Face plate round the touch display of a bench instrument. It covers the display's border and holds the display in a plastic housing.

Positions count from the centre of the housing's recess.
- Recess: 184 x 173 mm, corners 15 mm, 3 mm deep. A ledge 2.5 mm wide runs round its floor, cut away at the two upper corners to make room for the display's corners.
- Display: 174 x 136 x 6 mm, 280 g, directly behind the plate, with its centre 14.5 mm above the recess's. An area of 162 x 121.5 mm in its middle must stay open to eye and finger.
- The front should end level with the housing's rim, and show no screws.
- Fingers tap with about 1 N, also at the very edge of the picture, often in gloves.
- It is wiped with 70% ethanol, at 15 to 35 °C.

The yearly number is 150.

Nothing may show in front, so the plate is bonded: to the housing's ledge round its edge, and to the display behind. The display's border gives about 3,400 mm² of bond (174 x 136 less 164 x 123.5) for a weight of 0.28 x 9.81 = 2.7 N.

The plate is 3 mm thick, which fills the recess level with the rim. It is 183 x 172 mm, so 0.5 mm stays free all round for paint and tolerances. The bands beside the opening are only 9.5 mm wide. Milled 6061-T6 keeps them flat, and dark paint covers the metal.

The opening is 164 x 123.5 mm, 1 mm more than the picture on every side, and sits 14.5 mm above the plate's centre. The picture's own size would be too tight: the 2 mm corner radii would hide 0.8 mm of each corner of the picture, measured on the diagonal, and paint or a display bonded slightly off would hide a strip along the sides. With the extra 1 mm the radii clear each corner by 0.6 mm, and a line of the display's border shows round the picture. The opening's front edge has a 1.5 mm bevel, so a gloved finger reaches the edge of the picture and a cloth gets into the corner.

The model, in OpenSCAD:

```openscad
// Screen face.

$fn = 96;

WALL = 3;
BEZEL = [194, 183, 15];
BEZEL_Z = 441;
BEZEL_R = 20;
BEZEL_RIM = 5;
SCREEN = [164, 123.5];  // the picture's 162 x 121.5, and 1 more on every side
SCREEN_Z = 455.5;
SCREEN_BEVEL = 1.5;
SCREEN_R = 2;
eps = 0.01;

// Places children at the corner centres of a w x h rectangle with corner radius r.
module corners(w, h, r) {
    for (x = [-1, 1], y = [-1, 1])
        translate([x * (w / 2 - r), y * (h / 2 - r)])
            children();
}

module rounded(w, h, r) {
    hull()
        corners(w, h, r)
            circle(r);
}

module bezel_plan(inset) {
    rounded(BEZEL[0] - 2 * inset, BEZEL[1] - 2 * inset, BEZEL_R - inset);
}

// Screen opening, bevelled at the top face.
module screen_cut() {
    translate([0, 0, -eps])
        linear_extrude(WALL + 2 * eps)
            rounded(SCREEN[0], SCREEN[1], SCREEN_R);

    translate([0, 0, WALL - SCREEN_BEVEL])
        hull()
            corners(SCREEN[0], SCREEN[1], SCREEN_R)
                cylinder(h = SCREEN_BEVEL + eps, r1 = SCREEN_R, r2 = SCREEN_R + SCREEN_BEVEL + eps);
}

difference() {
    linear_extrude(WALL)
        bezel_plan(BEZEL_RIM + 0.5);

    translate([0, SCREEN_Z - BEZEL_Z, 0])
        screen_cut();
}
```
